Side arm of a drone's camera gimbal: it holds the tilt motor at one end and slides on a frame at the other, to balance the camera.

- Datum: the tilt axis on the motor's mounting face; x aft along the arm, z toward the camera.
- Motor: 68 mm across, flange 40 mm with four M3 threads, 5 mm deep, on a 33 mm circle at 45° to x. It turns 0.6 mm off the mounting face. Its shaft turns too, and stands 3 mm out of that face into the arm, with a 10 mm circlip on it.
- Two 2.6 mm cables come from the frame. One enters the motor's flange at x 16.5, the other its hollow shaft on the axis.
- Frame block: flat face at z -6, M4 thumb screw at x 96, two lips 28.06 mm apart. The arm must slide at least 5 mm each way.
- Load: 50 N at the axis in a hard landing; motor torque 0.6 N m.
- Outdoors. 100 a year.

This arm needs a flat motor seat, a sliding bar and a hidden cable way, all square to each other. I mill it from 6061-T6 plate with the inner face up, then turn it over for the screw heads' seats and the outer chamfer.

The motor end is a 68 mm disc, 12 mm thick, to match the motor. The bar behind it is 28 mm wide, +0/-0.03 because the play is only 0.06 mm, to slide between the lips, and thinned to 6 mm so that it lies on the frame block. At the block's front edge, 81 mm from the axis, 50 N gives 4.1 N m and about 5 N/mm². Strength is no issue, so I remove metal: a C-shaped pocket in the disc leaves a 1.5 mm floor.

A 7 mm groove runs from the axis to x 70 and takes both cables under the motor. The 4.4 mm slot lets the arm slide 8 mm one way and 16 mm the other. The motor's screw heads are sunk 4 mm into the outside, so M3 x 12 screws reach 4 mm into the flange.

CAD program (build123d, mm):

```python
"""Motor arm."""

import math
from build123d import *

DRUM_D = 68
HUB_CIRCLE = 33
SPINDLE_WAY = 19
SLOT_W = 4.4
SIDE_ARM_T, SIDE_BAR, SIDE_ARM_L, SIDE_SLOT, SIDE_CHAMFER = 12, (28, 6), 112, (80, 104), 1.5
UP = (0, 0, 1)
DOWN = (0, 0, -1)
STAND = (Align.CENTER, Align.CENTER, Align.MIN)


def facing(at, way):
    return Plane(at, z_dir=way).location


def ring(diameter, count, start=0):
    return [(diameter / 2 * math.cos(a), diameter / 2 * math.sin(a)) for a in (math.radians(start + k * 360 / count) for k in range(count))]


def boss(at, way, d, height, mode=Mode.ADD):
    with Locations(facing(at, way)):
        Cylinder(d / 2, height, align=STAND, mode=mode)


def bore(at, way, d, depth):
    boss(at, way, d, depth, Mode.SUBTRACT)


def block(x, y, z, mode=Mode.ADD):
    with Locations((min(x), min(y), min(z))):
        Box(abs(x[1] - x[0]), abs(y[1] - y[0]), abs(z[1] - z[0]), align=Align.MIN, mode=mode)


def side_arm_outline():
    with BuildSketch() as plan:
        Circle(DRUM_D / 2)
        Rectangle(SIDE_ARM_L, SIDE_BAR[0], align=(Align.MIN, Align.CENTER))
        fillet(plan.vertices().filter_by(lambda v: v.X > 10 and abs(v.Y) > 1), 6)
    return plan.sketch


SIDE_STEP, ARM_RIM, ARM_POCKET, ARM_GROOVE = 36, 31, 10.5, (70, 7)  # pockets on the inner side


def side_arm():
    """x points aft from the tilt axis; z = 0 is the inner face."""
    blank = extrude(side_arm_outline(), SIDE_ARM_T, dir=DOWN)
    chamfer(blank.edges().group_by(Axis.Z)[0], SIDE_CHAMFER)
    block((SIDE_STEP, SIDE_ARM_L), (-SIDE_BAR[0], SIDE_BAR[0]), (SIDE_BAR[1] - SIDE_ARM_T, 0), Mode.SUBTRACT)
    extrude(side_slot(), SIDE_ARM_T, dir=DOWN, mode=Mode.SUBTRACT)


def side_slot():
    with BuildSketch() as slot:
        with Locations((sum(SIDE_SLOT) / 2, 0)):
            SlotCenterToCenter(SIDE_SLOT[1] - SIDE_SLOT[0], SLOT_W)
    return slot.sketch


def motor_arm_pockets():
    with BuildSketch() as pockets:
        with BuildLine(mode=Mode.PRIVATE):
            arc = CenterArc((0, 0), ARM_RIM - 4.5, 25, 310)
        SlotArc(arc, 9)
        Circle(SPINDLE_WAY / 2)
        with Locations((ARM_GROOVE[0] / 2, 0)):
            SlotOverall(*ARM_GROOVE)
    return pockets.sketch


with BuildPart() as arm:
    side_arm()
    extrude(motor_arm_pockets(), ARM_POCKET, dir=DOWN, mode=Mode.SUBTRACT)
    for x, y in ring(HUB_CIRCLE, 4, 45):
        bore((x, y, 0), DOWN, 3.4, SIDE_ARM_T)
        bore((x, y, -SIDE_ARM_T), UP, 6, 4)

result = arm.part
```
